- Cross rail over the door and window in the front of a hutch's bedroom. It ties two posts, holds the pane's top edge and carries the gable's boards.
- Datum: the left post's inner face. The right post's is at 470 mm.
- Posts: 35 mm wide, 20 thick, with slots 8 wide and 16 deep for a 35 mm high rail. A 3.5 x 50 mm screw comes through each post along the rail's axis.
- Below: an upright 35 x 20 mm, centred at 247.5 mm, with a tenon 7.8 thick and 15 long. A window bar is centred at 367.5 mm, with a stub 20 wide, 4.9 thick and 7 long.
- Pane: 2.5 mm thick, from the upright to the right post, rising 5.2 mm past the rail's lower edge. Its middle lies 2.5 mm behind the rail's.
- Above: boards 7.5 mm thick, centred, along the full width.
- The roof spreads the posts with less than 20 N.
- Rain and sun; 6,000 a year.

Little force acts here, so the grooves decide the section. The rail is cedar, 35 x 20 mm, with 15 mm tenons 7.8 mm thick.

The top groove is 8 x 8 mm and runs right through the tenons, so one straight pass cuts it; the tenons keep 27 mm of their height. Below, the upright's mortise is 16 mm deep, which leaves 11 mm of wood between the two.

The pane's groove is 3 mm wide and 6 mm deep. It starts at the upright, runs out at the right end and leaves 0.8 mm above the pane. The bar has its own 8 mm deep slot.

A 3.7 mm bore lets each end screw pass freely through the tenon. It then bites in a 2.5 mm pilot in the full section, so it draws the shoulder tight. The rail is dipped before glue-up.

CAD program (CadQuery, mm):

```python
"""Front head. x runs to the right from the rail's middle, 235 mm from the left post's inner face; y runs up, and z outward."""

import cadquery as cq

HOUSE_W = 540
W, T = 35, 20
SLOT, MORTISE, GROOVE = 8, 16, 8  # width, and the two depths
TENON, TENON_T = MORTISE - 1, SLOT - 0.2
SPAN = HOUSE_W - 2 * W
OPENING_W = 230
MULLION_U = OPENING_W + W / 2 - SPAN / 2
WINDOW_W = SPAN - OPENING_W - W
WINDOW_U = (SPAN - WINDOW_W) / 2
BAR_W = 20
PANE_SLOT = 3
PANE_GROOVE = 6
PANE_Z = (PANE_SLOT - SLOT) / 2
PILOT = 2.5
SUNK = 0.5
FRAME_SCREW = 50
TENON_CLEARANCE = 3.7


def rail(span, width=W):
    return cq.Workplane().box(span, width, T).union(
        cq.Workplane().box(span + 2 * TENON, width, TENON_T)
    )


def groove(start, end, edge=1, depth=GROOVE, width=SLOT, z=0):
    return (
        cq.Workplane("XZ")
        .workplane(offset=-edge * W / 2)
        .center((start + end) / 2, z)
        .slot2D(end - start + width, width)
        .extrude(edge * depth)
    )


def pane_groove(start, end, edge):
    return groove(start, end, edge, PANE_GROOVE, PANE_SLOT, PANE_Z)


def bar_mortise(x, edge):
    return groove(x - BAR_W / 2, x + BAR_W / 2, edge)


def mortise(x, edge=1):
    return groove(x - W / 2, x + W / 2, edge, MORTISE)


def end_hole(x, end, d, depth):
    return cq.Workplane("YZ", origin=(x, 0, 0)).circle(d / 2).extrude(-end * depth)


def screwed_rail(span, width=W):
    """The screws pass freely through the tenons, and bite in the rail's full section."""
    body = rail(span, width)
    pilot_depth = FRAME_SCREW + SUNK - (width - TENON) + 1.5
    for end in (-1, 1):
        tip = end * (span / 2 + TENON)
        body = body.cut(end_hole(tip, end, TENON_CLEARANCE, TENON))
        body = body.cut(end_hole(tip, end, PILOT, pilot_depth))
    return body


result = (
    screwed_rail(SPAN)
    .cut(groove(-SPAN, SPAN))
    .cut(mortise(MULLION_U, -1))
    .cut(pane_groove(MULLION_U, SPAN, -1))
    .cut(bar_mortise(WINDOW_U, -1))
)
```
